Four posts hang under the lifting frame of a mobile robot and keep it square while it rises 40 mm. We need 1,200 a year.

Sizes are from the frame's underside, lowered:
- Each post slides in a self-aligning ball bush, bore 16 mm, which is fixed to the base and reaches from 20.4 to 57.4 mm below the frame.
- The frame is 4 mm plate with a countersunk M5 hole over each post.
- The post must keep the frame from being pulled off at the top of the stroke. An M6 screw at its foot is allowed, with a washer 25 mm wide and 1.5 mm thick.
- Braking a 200 kg load on a 5% ramp gives 400 N sideways in all.
- Grease and cardboard dust; no maintenance for years.

Ball bushes need a hard, round track, so I buy 16 mm linear shaft, hardened and ground to h6, and only cut it with an abrasive wheel, face its ends square, chamfer and tap them. The case is too hard for a saw's teeth but the core can be drilled.

The length follows from the stroke. With the frame up 40 mm, the bush ends 97.4 mm below it. A 99 mm post leaves 1.6 mm between the bush and the foot's washer, so the frame reaches full height and can't come off.

Each post takes 100 N. Raised, the bush's middle is 79 mm below the frame, which makes 7.9 N m and about 20 MPa in the shaft. At the head the M5 screw must press the end face, 14.8 mm across inside its chamfer, so hard against the frame that this moment doesn't lift its edge. Round the 5.5 mm screw hole that takes about 3.8 kN. Tightened to 5.5 N m the screw gives about 5 kN, so the joint stays shut, with about a third to spare.

Both threads are 12 mm deep: M5 at the head, M6 at the foot. The 0.6 mm chamfers lead the post past the bush's seals.

The model, in FreeCAD:

```python
"""Guide post. A length of linear shaft, hardened and ground to h6 as sold.

Its foot is at z = 0; its head, at z = 99, meets the frame's underside.
"""

import math
import FreeCAD as App
import Part
from FreeCAD import Vector

GUIDE_D = 16
GUIDE_L = 99
PITCH = {3: 0.5, 4: 0.7, 5: 0.8, 6: 1, 8: 1.25, 10: 1.5}

POST_THREAD = 12


def tapped_end(d, z, way, depth):
    """A blind thread from z, with its drilled tail; way points out of the hole."""
    core = (d - PITCH[d]) / 2
    drilled = depth + 3 * PITCH[d]
    inward = Vector(0, 0, -way)
    thread = Part.makeCylinder(d / 2, depth, Vector(0, 0, z), inward)
    tail = Part.makeCylinder(core, drilled - depth, Vector(0, 0, z - way * depth), inward)
    tip = Part.makeCone(core, 0, core * math.tan(math.radians(20)), Vector(0, 0, z - way * drilled), inward)
    return thread.fuse(tail).fuse(tip)


post = Part.makeCylinder(GUIDE_D / 2, GUIDE_L)
post = post.makeChamfer(0.6, [e for e in post.Edges if isinstance(e.Curve, Part.Circle)])
post = post.cut(tapped_end(6, 0, -1, POST_THREAD))
post = post.cut(tapped_end(5, GUIDE_L, 1, POST_THREAD))

result = post
Part.show(result)
```
